Carries a clockwise rotor at the end of a drone's folding arm. Datum: the fold pivot, x outward along the arm, z up.

- Root socket: 25.1 mm bore, mouth at x = 45, seat at x = 12.
- Motor mount socket: 25.1 mm bore, mouth at x = 318, seat at x = 348.
- A 3 mm dowel crosses each socket on the tube's axis: upright at x = 17; at x = 343 leaning 2° to the left, seen looking outward. The pins, not the seats, locate the tube. The lean must hold within 0.2°.
- Rotor lift: 28 N at x = 390.
- Two power wires and a signal lead run inside and leave underneath through a 26 × 12 mm oval grommet centred at x = 272.
- Anticlockwise rotors have a tube that leans the other way. Assemblers must be able to tell them apart.
- 120 a year.

The sockets call for a 25 mm tube. With a 1 mm wall in 6061-T6, bending at the root socket's mouth gives 28 × 345 × 12.5 / 5,440 = 22 MPa. At the grommet slot, where the section is weaker but the moment smaller, it is about 14 MPa.

The tube is sawn to 335 mm, which leaves 0.5 mm at each seat, so the saw cut locates nothing.

The lean depends on the two cross holes. Both are reamed to 3.03 mm in one jig. That play lets the tube turn 0.07° at each end, 0.14° in all, inside the 0.2° allowed.

A 26 × 12 mm slot in the underside takes the grommet. A 2 mm hole underneath at x = 240 marks this as the clockwise tube, and still shows after anodising.

The part in CadQuery (millimetres):

```python
"""Arm tube CW. The origin is on the tube's axis at its root end, 12.5 mm outward of the fold pivot; x outward, z up."""

import cadquery as cq

PIVOT_PLAY = 0.03
TUBE_D = 25
TUBE_WALL = 1
SEAT_X = 12
PIN_X = 17
PIN_D = 3
MOTOR_X, CANT = 390, 2
COLLAR_SEAT = -42
MOUNT_PIN_X = -47  # a cross pin in reamed holes at each end of the tube fixes the cant within 0.2 degrees
END_PLAY = 0.5  # the pins locate the tube, not its sawn ends
ARM_TUBE_X = SEAT_X + END_PLAY
ARM_TUBE_L = MOTOR_X + COLLAR_SEAT - END_PLAY - ARM_TUBE_X
MARK_X, MARK_D = 240, 2  # a hole in its underside tells a clockwise rotor's tube from the other
EXIT_X, EXIT_L, EXIT_W = 272, 26, 12  # where the harness leaves the tube


def drilled(x, d, depth):
    return cq.Workplane("XY", origin=(x, 0, 0)).circle(d / 2).extrude(-depth)


def tube(d, length, wall=TUBE_WALL):
    return cq.Workplane("YZ").circle(d / 2).circle(d / 2 - wall).extrude(length)


def pin_holes(hand):
    """The arm tube's two cross holes: upright at the root, and leaning by the motor's cant at the mount."""
    root, mount = [
        cq.Workplane("XY", origin=(x - ARM_TUBE_X, 0, 0))
        .circle((PIN_D + PIVOT_PLAY) / 2)
        .extrude(TUBE_D, both=True)
        for x in (PIN_X, MOTOR_X + MOUNT_PIN_X)
    ]
    return root, mount.rotate((0, 0, 0), (1, 0, 0), CANT * hand)


hand = -1

arm = tube(TUBE_D, ARM_TUBE_L)
for hole in pin_holes(hand):
    arm = arm.cut(hole)
harness_exit = (
    cq.Workplane("XY", origin=(EXIT_X - ARM_TUBE_X, 0, 0))
    .slot2D(EXIT_L, EXIT_W)
    .extrude(-TUBE_D)
)
arm = arm.cut(harness_exit)
if hand < 0:
    arm = arm.cut(drilled(MARK_X - ARM_TUBE_X, MARK_D, TUBE_D))

result = arm
```
